The gripper of a robot arm rolls without end on a hollow spindle inside the forearm. 40 a year.

Datum: the rear bearing's rear face, x forward.
- Rear bearing: 6802 (15 × 24 × 5), x = 0 to 5. Front bearing: 6805 (25 × 37 × 7), x = 126 to 133, inner ring 28.4 mm across.
- Behind the rear bearing: a drive gear, bore 15, 10.5 mm long, with an M3 set screw at x = -8. A wall stands at x = -11.
- Sensor ring: bore 15, M3 set screw at x = 95.2.
- Gripper: bolts to a face at x = 185 with four M3 at (±5.7, ±12.2).
- The gripper's motor, 22 mm across, lies inside from x = 119 to 185. Its 2.2 mm cable leaves at the rear, through a soft sleeve 9.5 mm across and 5 long.
- Load: 2 kg held at x = 305, gripper 0.7 kg; torque 4.5 N m.

The motor lies inside the spindle, so the front is a cup and the rest a slim tube. The cup is 32 mm outside and 22.2 inside; its wall takes the four M3 threads. Under the front bearing it narrows to 25 mm, which leaves 1.4 mm round the motor. A 28 mm shoulder locates the inner ring.

Behind that the tube is 15 mm with a 9 mm bore for the cable, widened to 9.5 at the end for the sleeve.

Load and gripper bend the spindle with about 4.1 N m at the front bearing. The tube just behind the neck is the weakest place: 3.5 N m on 288 mm³ gives 12 MPa, and the torque adds 8 MPa in shear. 7075 keeps it light and takes clean threads.

It is turned from bar, and drilled from both ends because the bore is long. Two dimples take the set screws of gear and sensor, so that these can't slip.

The part in CadQuery (millimetres):

```python
"""Wrist spindle. x runs forward along its axis; the datum, the rear bearing's rear face, is at x = 38 here."""

from math import radians, tan
import cadquery as cq

SPIGOT_L = 10
SPUR_W = 5
SPUR_L = 10.5
SPUR_NOSE = 0.5
REAR_COLLAR = (48, 68)
FRONT_COLLAR = (161, 171)
WRIST_D = 32
WRIST_END = 223
SPINDLE_D = 15
WRIST_ENCODER_X = 142
ROTOR_SCREW = -8.8
ROTOR_DIMPLE = 0.6
SPINDLE_NECK = 25
NECK_X = 148.5
GRIP_POCKET_X = 152.5
DRIVE_SLEEVE = (9.5, 5)
PALM_SCREWS = [(y, z) for y in (-5.7, 5.7) for z in (-12.2, 12.2)]
PITCH = {2: 0.4, 2.5: 0.45, 3: 0.5, 4: 0.7, 5: 0.8, 6: 1, 8: 1.25}


def turned(profile):
    """A solid of revolution about x from a profile of (diameter, place along the axis)."""
    points = [(x, d / 2) for d, x in profile]
    return cq.Workplane("XY").polyline(points).close().revolve(360, (0, 0, 0), (1, 0, 0))


def tap(m, depth, run_out=3):
    """A blind thread from the origin along -x; the tap drill goes run_out pitches further."""
    core, end = round(m - PITCH[m], 2), depth + run_out * PITCH[m]
    tip = end + core / 2 * tan(radians(20))
    return turned([(0, 0), (m, 0), (m, -depth), (core, -depth), (core, -end), (0, -tip)])


WRIST_GEAR_X = REAR_COLLAR[0] - SPIGOT_L - SPUR_L
WRIST_TEETH_X = WRIST_GEAR_X + SPUR_L - SPUR_NOSE  # the teeth lie next to the bearings, and the hubs point back
SPUR_SCREW = SPUR_W + 2.5
SPINDLE_DIMPLE = 1.2
SLEEVE_X = WRIST_GEAR_X + 1

back, front, (mouth, depth) = WRIST_GEAR_X, FRONT_COLLAR[1], DRIVE_SLEEVE
edge = 0.4  # lead-in on each square outer corner
outside = [
    (SPINDLE_D - 2 * edge, back),
    (SPINDLE_D, back + edge),
    (SPINDLE_D, NECK_X),
    (SPINDLE_NECK - 2 * edge, NECK_X),
    (SPINDLE_NECK, NECK_X + edge),
    (SPINDLE_NECK, front),
    (28 - 2 * edge, front),
    (28, front + edge),
    (28, front + 1),
    (WRIST_D - 2 * edge, front + 1),
    (WRIST_D, front + 1 + edge),
    (WRIST_D, WRIST_END - edge),
    (WRIST_D - 2 * edge, WRIST_END),
]
inside = [
    (mouth + 2 * edge, back),
    (mouth, back + edge),
    (mouth, SLEEVE_X + depth),
    (9, SLEEVE_X + depth),
    (9, GRIP_POCKET_X - 6 * tan(radians(20))),
    (21, GRIP_POCKET_X),
    (22.2, GRIP_POCKET_X),
    (22.2, WRIST_END - edge),
    (22.2 + 2 * edge, WRIST_END),
]
spindle = turned(outside + inside[::-1])

palm_thread = tap(3, 7)
for y, z in PALM_SCREWS:
    spindle = spindle.cut(palm_thread.translate((WRIST_END, y, z)))

for x, depth in ((WRIST_TEETH_X - SPUR_SCREW, SPINDLE_DIMPLE), (WRIST_ENCODER_X + ROTOR_SCREW, ROTOR_DIMPLE)):
    # the set screws of gear and encoder stand in these as pins
    dimple = cq.Workplane("XZ", origin=(x, -SPINDLE_D / 2, 0)).circle(3.1 / 2).extrude(-depth)
    spindle = spindle.cut(dimple)

result = spindle
```
